A valve lever feels the height of a floating table top through a soft foam pad. The part wanted here sits between that pad and the screw that sets the height. The datum is the screw's upper end.
- Screw: M5, upright, turned by hand from below. It stands free for 20 mm below the datum.
- Pad: self-adhesive foam, 20 mm in diameter, 15 mm thick when free. It lies against the underside of the table top and must not rub or twist while the screw is turned.
- Load: about 5 N straight down.
- When the table top is lifted off, the part must stay on the screw by its own weight.
- At low settings it sinks between the lever's two sides, which are 21 mm apart.
- The room is dry, at 10 to 40 °C.
- 450 are needed a year.

If the pad were fixed to the screw, every height adjustment would twist it against the table top. So the holder sits loose on the screw's end: the screw turns inside it, and the pad stays still.

The socket is a plain blind hole, 5.2 mm in diameter, which leaves 0.2 mm of play on the M5 thread. It is 4.5 mm deep, so the holder stays on the screw when nothing presses on it. Its floor rests on the end of the screw and carries the 5 N.

A disc 20 mm in diameter and 3 mm thick supports the whole face of the pad. It still passes between the lever's sides with 0.5 mm to spare on each. Below it a 9 mm boss leaves a 1.9 mm wall round the socket. The whole part is 8 mm high.

All of it is round about one axis, so it is turned from 6061-T6 bar and tumbled. In a dry room it needs no coating.

CAD program (build123d, mm):

```python
"""Pad holder, upright as in use. z = 0 is the face that carries the pad; the screw's upper end, the brief's datum, is at z = -3.5."""

from build123d import *

PAD_D = 20
HOLDER_T, HOLDER_H, HOLDER_BOSS, HOLDER_BORE, HOLDER_DEPTH = 3, 8, 9, 5.2, 4.5  # the screw turns in it, and the pad stays still
UP = (Align.CENTER, Align.CENTER, Align.MIN)


def boss(d, z0, z1, mode=Mode.ADD):
    """A cylinder on the z axis of the current places, between two heights."""
    with Locations((0, 0, min(z0, z1))):
        Cylinder(d / 2, abs(z1 - z0), align=UP, mode=mode)


def bore(d, z0, z1):
    boss(d, z0, z1, Mode.SUBTRACT)


with BuildPart() as holder:
    boss(PAD_D, 0, -HOLDER_T)
    boss(HOLDER_BOSS, 0, -HOLDER_H)
    bore(HOLDER_BORE, -HOLDER_H, HOLDER_DEPTH - HOLDER_H)

result = holder.part
```
